Cables to a robot's wrist pass through the middle of a greased gearbox, and a tube must keep grease and cables apart while it turns ±200° with the forearm, at up to 205°/s. It is fixed in a steel adaptor with a 54 mm bore, 24 mm deep, whose front face is the datum; from there it runs back through gears with 54 mm bores that spin round it at about 1,100 rpm, and through a 50 mm lip seal lying 160 to 168 mm from the datum, to an end at 179 mm. Connector modules of 16 x 34 mm must pass, also through a plastic mouthpiece with a 2 mm wall that is pressed into the rear end; 800 are needed a year.

A module of 16 x 34 mm measures 37.6 mm across its corners. A 43 mm bore leaves 39 mm inside the mouthpiece, so it passes. The outside is 50 mm to suit the seal, which gives a 3.5 mm wall and 2 mm of air to the spinning gears.

At the front the tube thickens to a press seat 0.06 mm over the 54 mm bore, with a short taper to start it. A 60 mm collar stops it at the datum, so its length in the gearbox needs no measuring. No screws or threads stand in the cables' way.

The rear end tapers by 2.25 mm a side over 7 mm, so that the seal's lip slides on unhurt, and the full diameter begins 4 mm behind the seal. It is turned from C45 tube. Turning alone won't do for the seal land: the fine spiral that it leaves carries grease under the lip, and the lip wears a groove in soft steel. So the land is induction-hardened to at least 45 HRC and then plunge-ground to Ra 0.2 to 0.8 µm, with the press seat ground in the same chucking so that they run true to each other.

CAD program (CadQuery, mm):

```python
"""J4 cable sleeve."""

import cadquery as cq

LEAD = 1  # lead-in of seats and spigots

J4_REDUCER_FAR = 34  # the case's flange seats with its far face
J4_STAGE_SLEEVE = (43, 50, 54, 0.06)  # bore, outside, press seat, and its interference
SLEEVE_COLLAR = 3
SLEEVE_LEAD = (2.25, 7)
DRUM_FACE = -412
DRUM_BACK = -296
ADAPTOR_THICK = 26
ADAPTOR_RECESS = 8
ADAPTOR_SPIGOT = (164, 6)
ADAPTOR_FACE = ADAPTOR_RECESS - ADAPTOR_THICK  # from the J4 carrier's face
J4_UNIT_X = DRUM_FACE - J4_REDUCER_FAR


def sleeve_profile(sleeve, seat, long):
    """It hangs from its collar, whose underside is z = 0."""
    bore, outside, press = sleeve[0] / 2, sleeve[1] / 2, sum(sleeve[2:]) / 2
    collar = sleeve[2] / 2 + SLEEVE_COLLAR
    return [
        (bore, 0.5 - long),
        (bore + 0.5, -long),
        (outside - SLEEVE_LEAD[0], -long),
        (outside, SLEEVE_LEAD[1] - long),
        (outside, 1 - seat),
        (press, 4 - seat),
        (press, 0),
        (collar, 0),
        (collar, SLEEVE_COLLAR - 0.5),
        (collar - 0.5, SLEEVE_COLLAR),
        (bore + LEAD, SLEEVE_COLLAR),
        (bore, SLEEVE_COLLAR - LEAD),
    ]


ADAPTOR_FRONT = ADAPTOR_FACE - ADAPTOR_SPIGOT[1]
J4_SLEEVE_END = DRUM_BACK + 5
J4_SLEEVE = sleeve_profile(J4_STAGE_SLEEVE, -ADAPTOR_FRONT, J4_SLEEVE_END - J4_UNIT_X - ADAPTOR_FRONT)

result = cq.Workplane("XZ").polyline(J4_SLEEVE).close().revolve(360, (0, 0, 0), (0, 1, 0))
```
